Here is the body of a belt clamp that hangs under a gantry carriage. Four per robot, 1,200 a year. Heights are from the rail's underside.

A toothed jaw, 16.5 mm wide with its underside at 26 mm, lies inside the sleeve for 31 mm. Its 2 mm head hooks behind the sleeve's inner end, and an M3 screw from below holds it 13 mm from that end. The belt lies on the jaw, its back at 33.5 mm, under a steel pad of 16.5 x 31 x 1 mm. The pad needs 1 kN. With the pad out, the belt must lift 1.2 mm to clear the jaw's teeth.

Two M3 screws at ±6 mm, 38.1 mm high, pull the clamp toward the carriage's middle against 379 N. The clamp slides in a channel 20.4 mm wide whose floor is at 41 mm. Bearing blocks stand at ±11.5 mm, and the rail's web is at 22 mm.

The same section will serve another clamp, which needs a thread at one of the ±6 mm positions.

A closed frame takes the pad's 1 kN within itself, so none of it reaches the carriage. Its section is constant, so it is extruded in 6063-T6, sawn to 31 mm and black anodised.

The outside is 20 mm wide and reaches from 23.5 to 41 mm: 0.2 mm a side in the channel and 1.5 mm above the web. The window is 17.3 mm wide and runs from 26 to 35.2 mm, which lets the belt lift over the jaw's teeth with 0.5 mm to spare.

The side walls are 1.35 mm and carry 1,000/(2 × 1.35 × 31) = 12 MPa. The roof is 5.8 mm thick and holds two M4 threads, 4 and 25 mm from the inner end, for set screws onto the pad. The 2.5 mm floor is countersunk for the jaw's screw.

One 3.4 mm tension hole comes with the extrusion. The other is drilled, because the second clamp needs solid metal there for its thread.

The model, in build123d:

```python
"""X clamp sleeve: x across, y up from the rail's underside, z outward along the belt. The inner end is at z = 7."""

from math import pi
from build123d import *

TRACK_H = 29.5
PITCH = 5
TEETH = 14
TOOTH_H = 1.2
BELT_BACK = 1.5
CORD_DEPTH = 0.6
PITCH_R = PITCH * TEETH / (2 * pi)
PULLEY_R = PITCH_R - CORD_DEPTH
SHAFT_H = 21.5
BLOCK_UP = 9
PLATE_H = TRACK_H + BLOCK_UP
CHANNEL_D = 2.5
BELT_LAND = SHAFT_H + PULLEY_R                  # the upper strand, between its teeth
SLEEVE_W, SLEEVE_L, SLEEVE_FROM, SLEEVE_LOW, SLEEVE_FLOOR = 20, 31, 7, 23.5, 2.5
SLEEVE_TOP = PLATE_H + CHANNEL_D
SLEEVE_ROOF = BELT_LAND + TOOTH_H + BELT_BACK + 0.5                                     # without the pad, the belt passes over the jaw's teeth
JAW_W = 16.5
JAW_SCREW_Y = 20
PAD_SCREWS = (11, 32)
TENSION_X = 6
TENSION_H = 38.1
CLEAR = {3: 3.4, 4: 4.5, 5: 5.5, 6: 6.6}        # clearance holes
CSK = 2.24                                      # countersunk head over its thread


def sleeve_section():
    floor = SLEEVE_LOW + SLEEVE_FLOOR
    with BuildSketch() as section:
        with Locations((0, (SLEEVE_LOW + SLEEVE_TOP) / 2)):
            RectangleRounded(SLEEVE_W, SLEEVE_TOP - SLEEVE_LOW, 0.5)
        with Locations((0, (floor + SLEEVE_ROOF) / 2)):
            RectangleRounded(JAW_W + 0.8, SLEEVE_ROOF - floor, 0.4, mode=Mode.SUBTRACT)
        with Locations((-TENSION_X, TENSION_H)):
            Circle(CLEAR[3] / 2, mode=Mode.SUBTRACT)
    return section.sketch


def sleeve_blank():
    with BuildPart() as part:
        extrude(Plane.XY.offset(SLEEVE_FROM) * sleeve_section(), amount=SLEEVE_L)
        with Locations(Location((0, SLEEVE_LOW, JAW_SCREW_Y), (90, 0, 0))):
            CounterSinkHole(CLEAR[3] / 2, CSK * 3 / 2, SLEEVE_FLOOR, 90)
        with Locations(*[Location((0, SLEEVE_TOP, z), (-90, 0, 0)) for z in PAD_SCREWS]):
            Hole(4 / 2, SLEEVE_TOP - SLEEVE_ROOF)
    return part.part


blank = sleeve_blank()
with BuildPart() as part:
    add(blank)
    with Locations((TENSION_X, TENSION_H)):
        Hole(CLEAR[3] / 2)

result = part.part
```
